Each ear of a greeter robot is a coloured ring with a round recess, 54.4 mm across and 6 mm deep, whose flat floor has a 24 mm hole in the middle. The recess wants a light grey cap that closes the hole and rises from the ring as a soft dome, no more than 15 mm above its rim. It carries no load beyond a curious hand, works indoors, is painted, and has to stay on for good once fitted. Two a robot make 300 a year.

For 300 small painted domes a year I choose sintered PA12, which needs no tool; sanding and paint hide its grain.

The cap is 54 mm across, 0.2 mm clear of the recess all round, which leaves room for adhesive. Its straight side is 6 mm high, exactly the recess's depth, so the dome starts at the ring's rim and no cylinder shows. From there one arc, level at the crown, rises another 10 mm.

It is hollow from below, with a wall of 2.5 mm at the side and crown. That saves powder and leaves the underside open, so no loose powder is trapped. The side's lower edge stands on the recess's floor, well outside the 24 mm hole, and is bonded there.

The part in CadQuery (millimetres):

```python
"""Ear cap."""

import math

import cadquery as cq

WALL = 2.5
EAR_CAP_D = 54
EAR_HIGH = 9
EAR_CAP_HIGH = 19

r, rim, top = EAR_CAP_D / 2, EAR_HIGH - 3, EAR_CAP_HIGH - 3


def dome_mid(radius, low, high):
    """Point halfway out on a dome arc that is level at the axis."""
    rise = high - low
    dome_r = (radius**2 + rise**2) / (2 * rise)
    x = radius / 2
    return x, high - dome_r + math.sqrt(dome_r**2 - x**2)


result = (
    cq.Workplane("XZ")
    .moveTo(r - WALL, 0)
    .lineTo(r, 0)
    .lineTo(r, rim)
    .threePointArc(dome_mid(r, rim, top), (0, top))
    .lineTo(0, top - WALL)
    .threePointArc(dome_mid(r - WALL, rim - 1, top - WALL), (r - WALL, rim - 1))
    .close()
    .revolve(360, (0, 0, 0), (0, 1, 0))
)
```
